Design the lid of a vacuum hood. Zero is the upper end of the hood's wall, with heights counted upwards.

The wall is a tube of 142 mm outside diameter. Its end is a land only 0.5 mm wide at the outer edge; inside that it falls away at 45°. The lid must find its own centre there.

A vertical tube, 34 mm outside and 28 mm inside, stands in the middle of the lid with its square end at 4.5 mm. It brings in a bending moment of 49 Nm when the ports above are knocked. A horizontal tube crosses above at 14 mm. Below, reach no deeper than 5 mm.

There is 1 bar on top and vacuum beneath. Both joints are welded from beneath, with no crevice towards the vacuum. We make 30 a year.

The knock sets the thickness. For a moment on a central hub, stress is about 3.7 M / (a t²). Of 8 mm, the socket leaves 5 mm: about 100 MPa. A 6 mm lid would leave 3 mm and 280 MPa, above the 170 MPa yield of 304L. Air pressure adds about 20 MPa in the full thickness.

The piece is a laser-cut disc, turned on both sides to 142 mm. Underneath, a 45° cone 0.5 mm high and 140.6 mm wide drops into the wall's bevel and centres the lid, while its rim rests on the land.

The upper side has a socket 34.4 mm wide and 3 mm deep for the vertical tube. Below it the bore is 33 mm. That leaves a narrow shoulder to set the height and bares 2.5 mm of the tube's end. The welder can lay a fillet of 2.5 × 5 mm there from beneath, over the whole bore.

The model, in CadQuery:

```python
"""Top plate. Its z = 0 is the underside of the cone, 0.5 mm below the end of the hood's wall."""

import cadquery as cq

EDGE = 0.4  # lead-in of the weld socket
BREAK = 0.25  # chamfer on the plate's upper outer edge
PLAY = 0.4  # on the diameter of each weld socket: takes tube 0.5% over size (ISO 1127 D4)
ROOT = 0.5  # the land that a 45 degree weld bevel leaves, which the first pass melts through
SHELL_D = 142
PLATE_T, PLATE_SOCKET = 8, 3
PILOT_D, PILOT_H = SHELL_D - 2 * ROOT - PLAY, 0.5  # a cone that centres the plate in the shell's bevel
NECK_D = 34
PLATE_BORE = NECK_D - 2 * ROOT  # bares the neck's end, so that its weld takes the whole wall

plate = (
    cq.Workplane("XZ")
    .polyline(
        [
            (0, 0),
            (PILOT_D / 2 - PILOT_H, 0),
            (PILOT_D / 2, PILOT_H),
            (SHELL_D / 2, PILOT_H),
            (SHELL_D / 2, PLATE_T),
            (0, PLATE_T),
        ]
    )
    .close()
    .revolve(360, (0, 0, 0), (0, 1, 0))
    .faces(">Z")
    .workplane(origin=(0, 0, 0))
    .cboreHole(PLATE_BORE, NECK_D + PLAY, PLATE_SOCKET)
)
plate = plate.faces(">Z").edges(cq.selectors.RadiusNthSelector(0)).chamfer(EDGE)
plate = plate.faces(">Z").edges(cq.selectors.RadiusNthSelector(-1)).chamfer(BREAK)

result = plate
```
